A toy quadcopter's camera head tilts by hand from level to 45° down, and this part holds it in from above. Measure from the tilt axis: x sideways, y aft, z up, in mm.

The head is 20.6 wide and 14 high, its face 12 ahead, its back rounded at radius 7 about the axis. Its 4 mm trunnions lie at x ±10.3 to ±14, with 7.5 mm knobs beyond. The carrier below ends at z 0, with half of each bearing at x ±10.8 to ±13.6 and 1.6 holes, reached from below, at (±13.2, 10.5), top face z −2.1, for 1.4 × 5 tapping screws whose heads bear at z −3.

A foam pad, 5 × 5 × 2, must press on the head above the axis, squeezed by about a third. Its two fins, x ±4.6, need a flat 45° stop at y 6.9, z 8.9; the level stop is yours.

Room ends at y 13.3 and z 15. A hand may push the camera's face with 16 N. Make 300,000 a year.

Three jobs meet in this piece: bearing cap, brake seat and end stop. It is moulded in ABS.

Two ears come down to the axis and close 4.2 mm half-bores over the 4 mm trunnions. Bosses of 3.4 mm reach down to the carrier's holes and take the screws from below, so no screw shows on top.

The roof is hollowed to a flat ceiling at z 8.9, which leaves it 1.1 mm thick and serves the fins. A shallow framed seat holds the pad so that its free underside would lie at z 6.4; the head's top at z 7 squeezes it by 0.6 of its 2 mm.

The roof's front lip, 9.1 to 10.4 mm ahead of the axis, stops the head when level. The head's top slopes down by 2° toward its face, so the lip's inner edge bears first. A 16 N push at 12 mm puts 16 × 12/9.1 = 21 N on it, and 16 × 12/6.9 = 28 N on the ceiling at 45°.

The thick cheeks are cored from above to avoid sink marks.

Beside its hollow, from x ±9 to ±10.8, the roof's underside lies at z 7.0. The head's round back turns at 7.0 mm right under it, and would have no clearance there but the bearing's 0.1 mm of play. So both strips are relieved to z 7.3, which leaves 0.3 mm, or 0.2 with the head lifted by that play. The relief runs from y −3 back into the ears' pockets, which start at y 3.2, so that no thin ridge is left between; 1.9 mm stays over the strips.

The part in FreeCAD (millimetres):

```python
"""Camera hood. The upper half of the camera carrier: its ears close over the trunnions, and its foam pad brakes the head.
Drawn from the craft's origin: the tilt axis lies at y = -48, z = 22.2."""

import math
import FreeCAD as App
import Part
from FreeCAD import Vector

WALL, PLATE, RIB = 0.92, 1, 1.1  # WALL is just over the least that ABS fills; the roof is RIB thick
DRAFT = 1.0
LEAN = 0.6  # draft of the ears, their pockets and the cores
PLAY = 0.2
SLIP = 0.1
SCREW_LONG = 5
PILOT_D = 1.1
BOSS_D = 3.4
PIVOT = {"front": (21.5, -27.8, 47), "rear": (22.4, 43.6, 24)}  # the craft's arm pivots; here only the rear one's z counts, which sets the height of the tilt axis
ROOT_TOP = -2
SEAM_Z = PIVOT["rear"][2] + ROOT_TOP + PLAY
FRAME_FRONT = -34.7
BELLY_FRONT = -40.7
NOSE_HALF_WIDTH = 16.7
HOOD_SCREW = (13.2, -37.5)
TOWER_Z = 19.2
CAMERA_Y = -48
TRUNNION_D = 4
KNOB_X = (14, 17.6)
EAR_X = (10.8, 13.6)
EAR_RADIUS = 5.4
FRICTION_PAD, FRICTION_SEAT = (5, 5, 2), 0.5  # firm foam, squeezed by a third: 1.5 N, which at 7 mm from the axis and a friction of 0.5 to 1 brakes the head with 5 to 10 mN m
HOOD = [(10.9, -58.4), (NOSE_HALF_WIDTH, -49.1), (NOSE_HALF_WIDTH, FRAME_FRONT - 0.1)]
HOOD_Z, HOOD_PAD = (29.2, 31.4), 0.8
HOOD_CEILING = HOOD_Z[1] + HOOD_PAD - RIB
HEAD_GAP = 0.3  # over the head's round back, beside the hollow


def both_sides(half):
    """A whole outline from its +x half."""
    return [*half, *((-x, y) for x, y in reversed(half) if x)]


def pair(solid):
    return [solid, solid.mirror(Vector(0, 0, 0), Vector(1, 0, 0))]


def figure(points, z, inset=0.0):
    """The corners of a polygon at height z, drawn in by inset."""
    if sum(a[0] * b[1] - a[1] * b[0] for a, b in zip(points, [*points[1:], points[0]])) < 0:
        points = points[::-1]
    corners = [Vector(x, y, z) for x, y in points]
    ways = [(b - a).normalize() for a, b in zip(corners, corners[1:] + corners[:1])]
    inward = [Vector(-way.y, way.x, 0) for way in ways]
    return [c + (m + n) * (inset / (1 + m.dot(n))) for c, m, n in zip(corners, inward[-1:] + inward[:-1], inward)]


def span(x0, x1, y0, y1):
    return [(x0, y0), (x1, y0), (x1, y1), (x0, y1)]


def oblong(size, radius, center, z0, z1):
    """An upright block with rounded corners."""
    corner = Vector(center[0] - size[0] / 2, center[1] - size[1] / 2, min(z0, z1))
    block = Part.makeBox(size[0], size[1], abs(z1 - z0), corner)
    upright = [e for e in block.Edges if e.BoundBox.XLength < 0.01 and e.BoundBox.YLength < 0.01]
    return block.makeFillet(radius, upright)


def drafted(points, z0, z1, angle=DRAFT):
    """The polygon extruded from z0, where it has its size, to z1, narrowing by the draft angle."""
    start = figure(points, z0)
    end = figure(points, z1, abs(z1 - z0) * math.tan(math.radians(angle)))
    outlines = [start, end]
    for i in range(len(start)):
        outlines.append([start[i - 1], start[i], end[i], end[i - 1]])
    faces = [Part.Face(Part.makePolygon(outline + outline[:1])) for outline in outlines]
    return Part.makeSolid(Part.Shell(faces))


def trunnion_seat():
    seat = Part.makeCylinder((TRUNNION_D + PLAY) / 2, 2 * KNOB_X[0])
    seat.Placement = App.Placement(Vector(-KNOB_X[0], CAMERA_Y, SEAM_Z), App.Rotation(Vector(0, 1, 0), 90))
    return seat


def cheek_cores():
    """They hollow the hood's cheeks from above, over the screws"""
    plan = span(EAR_X[0] + WALL + 0.1, NOSE_HALF_WIDTH - RIB - 0.2, BELLY_FRONT + PLATE, HOOD[-1][1] - RIB - 0.2)
    return pair(drafted(plan, HOOD_Z[1], TOWER_Z + SCREW_LONG + 0.6, LEAN))


(low, high), back = HOOD_Z, HOOD[-1][1]
side = NOSE_HALF_WIDTH
part = drafted(both_sides(HOOD), low, high, 5)
part = part.fuse(drafted(both_sides([(HOOD[0][0] - 0.3, HOOD[0][1] + 0.2), (HOOD[0][0] - 1.2, back - 0.3)]), high, high + HOOD_PAD, 20)).removeSplitter()
part = part.cut(drafted(both_sides([(9, HOOD[0][1] + 1.3), (9, back - 1.2)]), low, HOOD_CEILING))
# Relief over the head's round back, from the hollow to the ears and back into their pockets
part = part.cut(pair(drafted(span(EAR_X[0] - 2, EAR_X[0], CAMERA_Y - 3, CAMERA_Y + TRUNNION_D), low, low + HEAD_GAP)))
seat = FRICTION_PAD[0] + SLIP
part = part.fuse(oblong((seat + 2, seat + 2), 1.5, (0, CAMERA_Y), HOOD_CEILING, HOOD_CEILING - 2 * FRICTION_SEAT)).removeSplitter()
part = part.cut(oblong((seat, seat), 0.5, (0, CAMERA_Y), HOOD_CEILING - 2 * FRICTION_SEAT, HOOD_CEILING - FRICTION_SEAT))
cheek = [(EAR_X[0], CAMERA_Y - EAR_RADIUS + 0.4), (EAR_X[1], CAMERA_Y - EAR_RADIUS + 0.4), (EAR_X[1], BELLY_FRONT), (side - 0.05, BELLY_FRONT), (side - 0.05, back - 0.05), (EAR_X[0], back - 0.05)]
part = part.fuse(pair(drafted(cheek, low, SEAM_Z, LEAN))).removeSplitter()
screw_base = Vector(*HOOD_SCREW, TOWER_Z + WALL)
part = part.fuse(pair(Part.makeCylinder(BOSS_D / 2, SEAM_Z - screw_base.z, screw_base))).removeSplitter()
part = part.cut(pair(drafted(span(EAR_X[0] - 2, EAR_X[1] - WALL - 0.1, CAMERA_Y + TRUNNION_D / 2 + WALL + 0.2, BELLY_FRONT), SEAM_Z, low + WALL, LEAN)))
part = part.cut(pair(drafted(span(EAR_X[1] + 0.1, side - RIB, CAMERA_Y, BELLY_FRONT - 0.1), low, high - PLATE)))
part = part.cut([*cheek_cores(), trunnion_seat(), *pair(Part.makeCylinder(PILOT_D / 2, low - screw_base.z, screw_base))])

result = part.removeSplitter()
Part.show(result)
```
